One narrow bay of a screen beside a machine operator has to be filled with something clear. The opening between the aluminium posts and bars is 165 mm wide and 1,500 mm high. Blocks on the posts carry M5 threads 15 mm in from each side, at 280, 815 and 1,335 mm above the opening's lower edge, and their faces lie 16 mm outside the frame's middle plane. A corner bracket sits in each corner with legs 40 mm long, and it should stay uncovered. The screen keeps people apart and has no moving parts behind it; it may be leaned on with 100 N. Five panes a year.

For a clear sheet that people may lean on, polycarbonate is the safe choice, as it bends rather than shatters. Nothing moves behind it, so it may bow and is only 3 mm thick. With screws up to 535 mm apart it will bow far under 100 N, which is still to be tested. Its ends need a screw of their own. Held at the posts only, 277 mm of pane would stand free below the lowest screws and 162 mm above the highest. For 100 N on the lower edge the beam formula gives 100 x 277³ / (3 x 2,300 x 358) = 860 mm, and on the upper edge 172 mm, both more than the free length, so the end would simply fold out of the opening. The pane therefore has a hole at half its width, 12 mm from each end, for a screw into the middle of each bar. The longer end is then a span of 265 mm held at both its ends, and 100 N midway bows it by 100 x 265³ / (48 x 2,300 x 358) = 47 mm. Its side edges stay free and bow further, so they belong in the same test. The bars have no blocks yet. The frame's designer is asked for one like those on the posts in the middle of each bar, with its thread 15 mm in from the bar. The pane must not be put up before both are there, as its ends would still fold out. The sheet is routed to shape.

It is 159 x 1,494 mm, which leaves 3 mm on every side of the opening. The pane then drops in without filing and has room to grow on a warm day.

Each corner is cropped at 45 degrees by 42 mm. The cut passes just outside the bracket, whose legs reach 40 mm, so all four brackets stay uncovered. The crops also take away the long pane's sharp corners.

Eight 8 mm holes match the blocks, six on the posts and the two asked for on the bars. On M5 screws they allow 1.5 mm each way, enough for blocks that were set by hand.

CAD program (build123d, mm):

```python
"""Guard side pane, drawn flat with its height along y.

The origin is the pane's lower corner, 3 mm inside the opening's. The heights GUARD_Z, GUARD_RAIL_ZS and GUARD_PANE_ZS
count from the floor, which is 135 mm below the opening.
"""

import math
from collections import namedtuple
from build123d import *

UP = (0, 0, 1)
DOWN = (0, 0, -1)
TUBE = 40
HALF = TUBE / 2
WIDTH = 330
PANE_T = 3
PANE_HOLE = 8
CORNER_R = 2
DOWEL_FLOAT = 1
GUARD_Z = 95
GUARD_H = 1580
GUARD_SIDE_L = 165
GUARD_FRONT_Y = WIDTH + HALF
GUARD_REAR_Y = GUARD_FRONT_Y + TUBE + GUARD_SIDE_L
GUARD_RAIL_ZS = (GUARD_Z + HALF, GUARD_Z + GUARD_H - HALF)
GUARD_PANE_GAP, GUARD_PANE_CORNER, GUARD_PANE_ZS = 3, 42, (415, 950, 1470)
PANE_BLOCK_HOLE = 15
Bore = namedtuple("Bore", "kind at way d depth through pitch head sunk along", defaults=(True, 0, 0, 0, None))


def plain(at, way, d, depth, head=0, sunk=0):
    return Bore("plain", at, way, d, depth, True, 0, head, sunk)


def pilot(hole):
    """Diameter and full depth of the drilled hole under a thread, a reamed seat or a slot."""
    if hole.kind == "tapped":
        return round(hole.d - hole.pitch + 0.001, 1), hole.depth + 3 * hole.pitch
    if hole.kind in ("reamed", "slot"):
        return round(hole.d) - 0.2, hole.depth + 1.5
    return hole.d, hole.depth


def facing(at, way=UP, across=None):
    return Location(Plane(origin=at, z_dir=way, x_dir=across))


def boss(at, way, d, length, mode=Mode.ADD):
    with Locations(facing(at, way)):
        Cylinder(d / 2, length, align=(Align.CENTER, Align.CENTER, Align.MIN), mode=mode)


def bore(at, way, d, length):
    boss(at, way, d, length, Mode.SUBTRACT)


def drill(holes):
    for hole in holes:
        if hole.kind == "slot":
            with BuildSketch(Plane(origin=hole.at, x_dir=hole.along, z_dir=hole.way)) as slot:
                SlotCenterToCenter(2 * DOWEL_FLOAT, hole.d)
            extrude(slot.sketch, hole.depth, mode=Mode.SUBTRACT)
        else:
            bore(hole.at, hole.way, hole.d, hole.depth)
        if hole.sunk:
            bore(hole.at, hole.way, hole.head, hole.sunk)
        elif hole.head:
            with Locations(facing(hole.at, hole.way)):
                Cone(hole.head / 2, hole.d / 2, (hole.head - hole.d) / 2, align=(Align.CENTER, Align.CENTER, Align.MIN), mode=Mode.SUBTRACT)
        if not hole.through:
            d, depth = pilot(hole)
            bore(hole.at, hole.way, d, depth)
            with Locations(facing(Vector(hole.at) + Vector(hole.way) * depth, hole.way)):
                Cone(d / 2, 0, d / 2 / math.tan(math.radians(59)), align=(Align.CENTER, Align.CENTER, Align.MIN), mode=Mode.SUBTRACT)


Flat = namedtuple("Flat", "corner width height thickness holes cropped", defaults=(0,))


def flat(us, vs, thickness, d, points):
    """A sheet that spans us by vs on the machine, with its origin at the first corner."""
    holes = [plain((u - us[0], v - vs[0], thickness), DOWN, d, thickness) for u, v in points]
    return Flat((us[0], vs[0]), us[1] - us[0], vs[1] - vs[0], thickness, holes)


def guard_pane(first, last, edge, screw):
    """A pane between two posts; its edges and its screws stand so far in from their middles."""
    return flat((first + edge, last - edge), (GUARD_RAIL_ZS[0] + edge, GUARD_RAIL_ZS[1] - edge), PANE_T, PANE_HOLE,
                [(u, z) for u in (first + screw, last - screw) for z in GUARD_PANE_ZS])


def inset_pane(first, last):
    return guard_pane(first, last, HALF + GUARD_PANE_GAP, HALF + PANE_BLOCK_HOLE)._replace(cropped=GUARD_PANE_CORNER)


GUARD_SIDE_PANE = inset_pane(GUARD_FRONT_Y, GUARD_REAR_Y)
BAR_HOLE = PANE_BLOCK_HOLE - GUARD_PANE_GAP  # from the pane's ends; these two holes meet a block in the middle of each bar
GUARD_SIDE_PANE.holes.extend([plain((GUARD_SIDE_PANE.width / 2, v, PANE_T), DOWN, PANE_HOLE, PANE_T) for v in (BAR_HOLE, GUARD_SIDE_PANE.height - BAR_HOLE)])


def sheet_outline(sizes):
    with BuildSketch() as outline:
        Rectangle(sizes.width, sizes.height, align=Align.MIN)
        if sizes.cropped:
            chamfer(outline.vertices(), sizes.cropped)
        fillet(outline.vertices(), CORNER_R)
    return outline.sketch


sizes = GUARD_SIDE_PANE
outline = sheet_outline

with BuildPart() as sheet:
    extrude(outline(sizes), sizes.thickness)
    drill(sizes.holes)

result = sheet.part
```
